- Takes current from the minus end of a row of AA cells to soldered wires; up to 1 A at 6 V.
- Datum: the cell's axis, on the contact's face toward the cell; y up.
- Carries a coil spring, 6 mm outside, 0.6 mm wire, which pushes with 10 N and has to stay on when cells are changed.
- Slot in the plastic bay: 12.3 wide, open below, roof at y 7.4, and 0.45 mm thick between front lips and two backing ribs. Lips cover 1.15 mm of each side; ribs stand 3.1 mm each side of the axis.
- Roof: 1.4 mm thick, with an opening 3.8 wide and 1.1 long over the slot. Away from the cells the roof ends 1.4 mm past the opening, its last 0.8 mm rounded off; beyond it is open space.
- The contact goes in from below and must not fall out. Two thin wires are soldered on from above.
- Indoor use, 50,000 a year.

A flat plate fills the slot: 12 x 14.4 mm, 0.3 thick, with rounded corners to enter it. The spring's 10 N would bow so thin a plate, but the ribs behind it take the force, so nothing thicker is needed.

I stamp it from mild steel strip and plate it with nickel. Steel conducts less well than brass, which hardly matters over a few millimetres at 1 A, and it costs less.

Two claws are lanced out of the plate itself and stand 1.5 mm high, 4.3 mm across their outsides. They are 1.6 mm wide, so their corners measure 4.59 mm across, and the spring's end turn, 4.8 mm inside, drops over them with 0.21 mm to spare. At 4.6 mm across, the corners would measure 4.87 mm and the turn would catch by 0.07 mm. Once the turn is on, they are spread over the wire.

A tag 3.2 mm wide rises through the roof and is folded away from the cells once the plate is in. The fold is what stops the contact from dropping out. The tag runs 6.8 mm from the bend: it bears on the roof's edge, and its last 5 mm stand free beyond, with a 1 mm hole for the wires, where an iron reaches it easily.

The part in CadQuery (millimetres):

```python
"""Minus contact. y is up and z points to the cell; z = 0 is the plate's back, so the brief's datum lies at z = 0.3."""

import math
import cadquery as cq

WALL = 1.4
FLOOR_Z = 7.6
LEDGE_Z = 23.8
FLOOR_TOP, DECK_Z = FLOOR_Z + WALL, LEDGE_Z + WALL
CELL_Z = (FLOOR_TOP + LEDGE_Z) / 2
CONTACT_T, CONTACT_W, CONTACT_H, CONTACT_R = 0.3, 12, 14.4, 1
TAG_W, TAG_HOLE_D = 3.2, 1
FOLD_R, FOLD_L = 0.2, 6.8  # the tag is folded away from the cells over the edge of the bay's roof, which holds the contact in
FOLD_Y = DECK_Z - CELL_Z - FOLD_R
CLAW_W, CLAW_SPAN, CLAW_H, CLAW_R, CLAW_GAP = 1.6, 4.3, 1.5, 0.2, 0.5  # claws that hold a cell spring; their corners clear its end turn, 4.8 inside

DIAGONAL = math.sqrt(0.5)


def claw(s):
    """One lanced claw, on the side s of the window."""
    x, z = s * knee, CONTACT_T + CLAW_R
    outer = CONTACT_T + CLAW_R
    top = z + CLAW_H - CLAW_R
    return (
        cq.Workplane("XZ")
        .moveTo(x, 0)
        .threePointArc((x - s * outer * DIAGONAL, z - outer * DIAGONAL), (x - s * outer, z))
        .lineTo(x - s * outer, top)
        .lineTo(x - s * CLAW_R, top)
        .lineTo(x - s * CLAW_R, z)
        .threePointArc((x - s * CLAW_R * DIAGONAL, z - CLAW_R * DIAGONAL), (x, CONTACT_T))
        .close()
        .extrude(CLAW_W / 2, both=True)
    )


knee = CLAW_SPAN / 2 + CLAW_R
window = cq.Workplane("XY").rect(2 * knee, CLAW_W + 2 * CLAW_GAP).extrude(CONTACT_T)
slits = (
    cq.Workplane("XY")
    .rarray(1, CLAW_W + CLAW_GAP, 1, 2)
    .rect(2 * knee + 0.6, CLAW_GAP)
    .extrude(CONTACT_T)
)
plate = (
    cq.Workplane("XY")
    .box(CONTACT_W, CONTACT_H, CONTACT_T, centered=(True, True, False))
    .edges("|Z")
    .fillet(CONTACT_R)
    .cut(window)
    .cut(slits)
)
for s in (1, -1):  # each claw is rooted at the window's end and curls up and inward
    plate = plate.union(claw(s))

knee_z = -FOLD_R
bend_r = CONTACT_T + FOLD_R
fold = (
    cq.Workplane("YZ")
    .moveTo(CONTACT_H / 2, 0)
    .lineTo(FOLD_Y, 0)
    .threePointArc((FOLD_Y + FOLD_R * DIAGONAL, knee_z + FOLD_R * DIAGONAL), (FOLD_Y + FOLD_R, knee_z))
    .lineTo(FOLD_Y + bend_r, knee_z)
    .threePointArc((FOLD_Y + bend_r * DIAGONAL, knee_z + bend_r * DIAGONAL), (FOLD_Y, CONTACT_T))
    .lineTo(CONTACT_H / 2, CONTACT_T)
    .close()
    .extrude(TAG_W / 2, both=True)
)

eye_z = knee_z - (FOLD_L - TAG_W / 2)
tag = (
    cq.Workplane("XZ", origin=(0, FOLD_Y + FOLD_R, 0))
    .moveTo(-TAG_W / 2, knee_z)
    .lineTo(-TAG_W / 2, eye_z)
    .threePointArc((0, knee_z - FOLD_L), (TAG_W / 2, eye_z))
    .lineTo(TAG_W / 2, knee_z)
    .close()
    .moveTo(0, eye_z)
    .circle(TAG_HOLE_D / 2)
    .extrude(-CONTACT_T)
)

result = plate.union(fold).union(tag)
```
